Our welding rollers' control box is open on its left side and top. Design the piece that closes both and comes off for service.

From the middle of the box's lower front edge, x runs right, y back and z up. The left lips' outer faces lie at x −58.8 and the top lip's at z 239.8. Front and back are at y 0 and 260, the right wall's face at x 60. M4 threads sit at y/z 8/215, 252/215, 27/8 and 233/8 on the left, and at x/y 52/25 and 52/235 on top.

The box weighs about 4 kg and hangs from a handle on this piece, which runs front to back and has two M6 screws 117 mm apart. The electronics inside need air, while grinding dust and spatter fall from above. There is 220 V inside, so the piece needs an earth connection of its own. Quantity: 1,000 a year.

The two open sides share an edge, so one sheet with a single fold closes both. It is 1.21 mm DC01, laser cut, folded and powder-coated. A press tool forms the louvres in the flat blank before it is folded.

There are eighteen louvres in two columns of nine, each 70 mm long. They stand out 3.5 mm and open only downward, by 2.3 mm, so falling dust and spatter slide past. The rows start 47 mm up and follow every 18 mm, so cool air can enter low and warm air leave high.

The top is 275 mm long and runs 15 mm past the front; the side tapers back to the front's foot. The handle's 6.6 mm holes lie at y 64 and 181, central on that length. Each carries about 4 × 9.81 / 2 = 20 N, which is little for this sheet.

Six 4.5 mm holes match the box's threads. Coated faces are no sure path for earth current, so a 4 mm hole in the side takes a pressed-in earth stud.

CAD program (CadQuery, mm):

```python
"""Cover. The left side and the top, which overhangs the panel."""

import cadquery as cq

SHEET_T = 1.21
SHEET_R = 1.2  # inside bend radius
SHEET_BEND = SHEET_T + SHEET_R
CLEAR = {2: 2.4, 3: 3.4, 4: 4.5, 5: 5.5, 6: 6.6, 8: 9, 12: 13.5}  # clearance holes, ISO 273
BOX_W = 120
BOX_L = 260
BOX_H = 241
VISOR = 15  # the cover's overhang
SIDE_SCREWS = [(8, 215), (BOX_L - 8, 215), (27, 8), (BOX_L - 27, 8)]
TOP_SCREWS = [(52, 25), (52, BOX_L - 25)]
COVER_M = 4
CLINCH_STUD_M = 4
LOUVRE_L = 70
LOUVRE_W = 12
LOUVRE_H = 3.5
LOUVRE_Y = (75, BOX_L - 75)
LOUVRE_Z = 47
LOUVRE_PITCH = 18
LOUVRE_ROWS = 9
HANDLE_M = 6
HANDLE_PITCH = 117
HANDLE_Y = (BOX_L - VISOR) / 2
HANDLE_SCREWS = (-HANDLE_PITCH / 2, HANDLE_PITCH / 2)
COVER_STUD_AT = (232, 170)


def louvre_hood():
    """A hood on x = 0 that stands out toward -x, with its open edge on z = 0."""
    end = LOUVRE_L / 2
    ends = (
        cq.Workplane("XY")
        .polyline([(0, -end), (0, end), (-LOUVRE_H, end - LOUVRE_H), (-LOUVRE_H, LOUVRE_H - end)])
        .close()
        .extrude(LOUVRE_W)
    )
    return (
        cq.Workplane("XZ")
        .polyline([(0, 0), (0, LOUVRE_W), (-LOUVRE_H, 0)])
        .close()
        .extrude(end, both=True)
        .intersect(ends)
    )


left = -BOX_W / 2
rows = [(y, LOUVRE_Z + k * LOUVRE_PITCH) for y in LOUVRE_Y for k in range(LOUVRE_ROWS)]
hood = louvre_hood()
side = cq.Workplane("YZ", origin=(left, 0, 0))
top = cq.Workplane("XY", origin=(0, 0, BOX_H))

cover = (
    cq.Workplane("XZ", origin=(0, BOX_L, 0))
    .moveTo(BOX_W / 2, BOX_H)
    .lineTo(left + SHEET_BEND, BOX_H)
    .tangentArcPoint((left, BOX_H - SHEET_BEND), relative=False)
    .lineTo(left, 0)
    .lineTo(left + SHEET_T, 0)
    .lineTo(left + SHEET_T, BOX_H - SHEET_BEND)
    .tangentArcPoint((left + SHEET_BEND, BOX_H - SHEET_T), relative=False)
    .lineTo(BOX_W / 2, BOX_H - SHEET_T)
    .close()
    .extrude(BOX_L + VISOR)
)
cover = (
    cover.copyWorkplane(side)
    .polyline([(0, 0), (-VISOR, BOX_H - SHEET_BEND), (-VISOR, 0)])
    .close()
    .cutBlind(SHEET_T)
)

for y, z in rows:
    cover = cover.union(hood.translate((left, y, z)))
    cover = cover.cut(hood.translate((left + SHEET_T, y, z)))

cover = (
    cover.copyWorkplane(side)
    .pushPoints(SIDE_SCREWS)
    .circle(CLEAR[COVER_M] / 2)
    .cutBlind(SHEET_T)
    .copyWorkplane(side)
    .pushPoints([COVER_STUD_AT])
    .circle(CLINCH_STUD_M / 2)
    .cutBlind(SHEET_T)
    .copyWorkplane(top)
    .pushPoints(TOP_SCREWS)
    .circle(CLEAR[COVER_M] / 2)
    .cutBlind(-SHEET_T)
    .copyWorkplane(top)
    .pushPoints([(0, HANDLE_Y + y) for y in HANDLE_SCREWS])
    .circle(CLEAR[HANDLE_M] / 2)
    .cutBlind(-SHEET_T)
)

result = cover
```
